- Closes the low rear opening behind a vacuum pump, and comes off when the pump is exchanged. One per machine, 20 a year.
- Seen from behind; datum is the left post's inner face and the floor.
- Posts: 60 mm wide, inner faces 1045 mm apart, tapped M5 at 18 mm from those faces, 210 and 460 mm up. Neighbouring panels need the other half of each post. The welded opening may stray by 2 mm.
- Below, a rail ends at 165 mm. Above, two lift-off covers begin at 503 mm.
- Each cover weighs about 19 kg and rests one of its two pins here, at 454.5 and 820.5 mm across, 11.5 mm forward of the posts' rear faces. The pins have 9 mm shanks and shoulders that sit at 500 mm.
- Exhaust: a hose with a 55 mm flange comes out at 48.6 mm across, 423 mm up.
- Indoors, warm air from the pump.
- The pump runs on 380 V, so the panel must be earthed. Its screws do this: M5 x 8 with an 11 mm serrated flange that cuts through paint.

This panel is also a shelf: half the weight of each cover above, 19 × 9.81 / 2 = 93 N, stands on its upper edge.

- **Make:** 1.5 mm DC01 sheet, laser cut, folded at two edges and powder coated.
- **Flanges:** top and bottom are folded 45 mm inward. They stiffen the long sheet, and the top one gives the covers a level seat at 500 mm. They end 3 mm short of each post, so an opening that strays still accepts them.
- **Laps:** the face runs 29 mm on to each post and hides that gap. Two such laps on a 60 mm post leave 2 mm between panels.
- **Screw holes:** four of 7 mm, which give M5 screws 1 mm of play all round. With a screw hard against one side, its 11 mm flange still bears 1 mm on the sheet at the other, and its teeth earth the panel through the coat. Plain screws won't do.
- **Pin holes:** two of 10 mm in the top flange, 13 mm from the outer face. So close to the fold, the pins bend the flange little.
- **Exhaust hole:** 58 mm, so the 55 mm hose flange passes through and the panel can be drawn off over it.

CAD program (build123d, mm):

```python
"""Pump panel, seen from behind: x runs right from its middle, 522.5 from the left post's inner face, y up from 334 above the floor, and z out from its outer face.
On the panel itself UP therefore points outward and REAR upward. The constants are places in the cabinet, whose x runs to the left here and whose z is the height above the floor."""

from build123d import *

def grid(xs, ys):
    return [(x, y) for x in xs for y in ys]


def pair(half):
    return (-half, half)


def row(count, pitch):
    return [(k - (count - 1) / 2) * pitch for k in range(count)]


UP = (0, 0, 1)
DOWN = (0, 0, -1)
RIGHT = (1, 0, 0)
REAR = (0, 1, 0)
UNDER = (Align.CENTER, Align.CENTER, Align.MAX)
SHEET, BEND_R = 1.5, 1.5  # the panels' cut edges are to be broken 0.3 by hand before the powder coat
WIDTH = 2650
SILL_Z = 105
ROOF_Z = 2045
CH_X = 1142.5
ROOF_T = 2
FRAME_TOP = ROOF_Z - ROOF_T
SKIN_Z = (FRAME_TOP + SILL_Z) / 2
POST = 60
DIVIDE_X = 2225  # posts between the chamber bay and the electrical bay
LONG_BAY, SHORT_BAY = (POST, DIVIDE_X - POST / 2), (DIVIDE_X + POST / 2, WIDTH - POST)
BEAM_H = 160
BEAM_TOP = SILL_Z + BEAM_H
PUMP_DECK_T = 8
PANEL_PLAY, PANEL_LAP, LAP_SCREW, LAP_HOLE = 3, 29, 18, 7  # pans and fixed panels lap on to the frame, so its openings may stray; the screws from their edges
COVER_TUBE = 20  # frames the side covers from behind
COVER_GAP = 3
REAR_PINS = pair(350)
PIN_IN, PIN_HOLE = SHEET + COVER_TUBE / 2, 10
SERVICE_Z, STUB_XS = (SILL_Z + POST + PANEL_PLAY, 500), (690, 1795)  # three panels between short posts; the middle one comes off for the pump
MAINS_ZS = (SERVICE_Z[0], SKIN_Z - PANEL_PLAY / 2), (SKIN_Z + PANEL_PLAY / 2, FRAME_TOP - POST - PANEL_PLAY)  # two fixed panels behind the electrical bay
SERVICE_W = LONG_BAY[1] - LONG_BAY[0]
PANEL_DEEP, SERVICE_SCREW_ZS, MAINS_SCREW_ZS = 45, (210, 460), (330, 910, 1240, 1820)
SERVICE_BAYS = zip([LONG_BAY[0]] + [x + POST / 2 for x in STUB_XS], [x - POST / 2 for x in STUB_XS] + [LONG_BAY[1]])
FIXED_PANELS = {**{name: (bay, SERVICE_Z, SERVICE_SCREW_ZS) for name, bay in zip(("Gas panel", "Pump panel", "Water panel"), SERVICE_BAYS)},
                "Mains panel": (SHORT_BAY, MAINS_ZS[0], MAINS_SCREW_ZS[:2]), "Switch panel": (SHORT_BAY, MAINS_ZS[1], MAINS_SCREW_ZS[2:])}
REAR_COVER_W = (SERVICE_W - 3 * COVER_GAP) / 2
REAR_COVER_XS = [sum(LONG_BAY) / 2 + u for u in row(2, REAR_COVER_W + COVER_GAP)]
RING_WEB = 3.9
PUMP_L = 800
PUMP_Z = BEAM_TOP + PUMP_DECK_T
EXHAUST_RISE, EXHAUST_OUT, EXHAUST_BEND, EXHAUST_HOLE = 150, PUMP_L / 2 + 40, 130, 58
EXHAUST_X = CH_X + EXHAUST_OUT + RING_WEB + EXHAUST_BEND
EXHAUST_Z = PUMP_Z + EXHAUST_RISE
FAN_CUT = 177


def at(x, y, z, way=UP, turn=0):
    """A place whose own z looks along way; on upright faces its own y is up."""
    x_dir = RIGHT if way in (UP, DOWN) else Vector(UP).cross(Vector(way))
    return Location(Plane((x, y, z), x_dir, way)) * Rot(0, 0, turn)


def drill(mouths, d, depth, way=UP):
    """Holes into the face that looks along way."""
    with Locations(*[at(*mouth, way) for mouth in mouths]):
        Cylinder(d / 2, depth, align=UNDER, mode=Mode.SUBTRACT)


def level(points, z):
    return [(x, y, z) for x, y in points]


def block(xs, ys, zs, mode=Mode.ADD):
    """A pad or pocket between limits."""
    with Locations(tuple(sum(span) / 2 for span in (xs, ys, zs))):
        Box(*(abs(b - a) for a, b in (xs, ys, zs)), mode=mode)


def fold(edge, depth, length, turn, thick=SHEET):
    """A flange bent toward -z at x = edge, turned about z to its side."""
    bend = max(BEND_R, thick) + thick
    with BuildPart() as flange:
        with BuildSketch(Plane.XZ.rotated((0, 0, turn))):
            with Locations((edge - bend, -bend)):
                Circle(bend)
                Circle(bend - thick, mode=Mode.SUBTRACT)
                Rectangle(bend, bend, align=Align.MIN, mode=Mode.INTERSECT)
            with Locations((edge, -bend)):
                Rectangle(thick, depth - bend, align=Align.MAX)
        extrude(amount=length / 2, both=True)
    return flange.part


def tray(wide, high, depths, thick=SHEET):
    """A sheet with its outer face on z = 0 and flanges (right, top, left, bottom; 0 for none), relieved at the corners."""
    bend = max(BEND_R, thick) + thick
    right, top, left, bottom = (size / 2 - bend * bool(depth) for size, depth in zip((wide, high) * 2, depths))
    with BuildPart() as sheet:
        block((-left, right), (-bottom, top), (-thick, 0))
        for k, depth in enumerate(depths):
            across, along = ((wide, high), (high, wide))[k % 2]
            relief = (bend + 0.5) * bool(depths[k - 1] or depths[k - 3])
            if depth:
                add(fold(across / 2, depth, along - 2 * relief, 90 * k, thick))
    return sheet.part


def lap_panel(span, high, deep, screws):
    """Laps over two members that stand span apart along x; its top and bottom flanges go in between them."""
    with BuildPart() as sheet:
        add(tray(span - 2 * PANEL_PLAY, high, (0, deep, 0, deep)))
        block(pair(span / 2 + PANEL_LAP), pair(high / 2 - BEND_R - SHEET), (-SHEET, 0))
        drill(level(grid(pair(span / 2 + LAP_SCREW), screws), 0), LAP_HOLE, SHEET)
    return sheet.part


name = "Pump panel"
holes = [(EXHAUST_HOLE, EXHAUST_X, EXHAUST_Z)]
filter_z = None

(left, right), (low, high), screws = FIXED_PANELS[name]
wide, x0, z0 = right - left, (left + right) / 2, (low + high) / 2
with BuildPart() as panel:
    add(lap_panel(wide, high - low, PANEL_DEEP, [z - z0 for z in screws]))
    for d, x, z in holes:
        drill([(x0 - x, z - z0, 0)], d, SHEET)
    for x in map(sum, grid(REAR_COVER_XS, REAR_PINS)):
        if left < x < right:
            drill([(x0 - x, high - z0, -PIN_IN - SHEET)], PIN_HOLE, SHEET, REAR)
    if filter_z:
        with Locations((0, filter_z - z0)):
            Box(FAN_CUT, FAN_CUT, SHEET, align=UNDER, mode=Mode.SUBTRACT)

result = panel.part
```
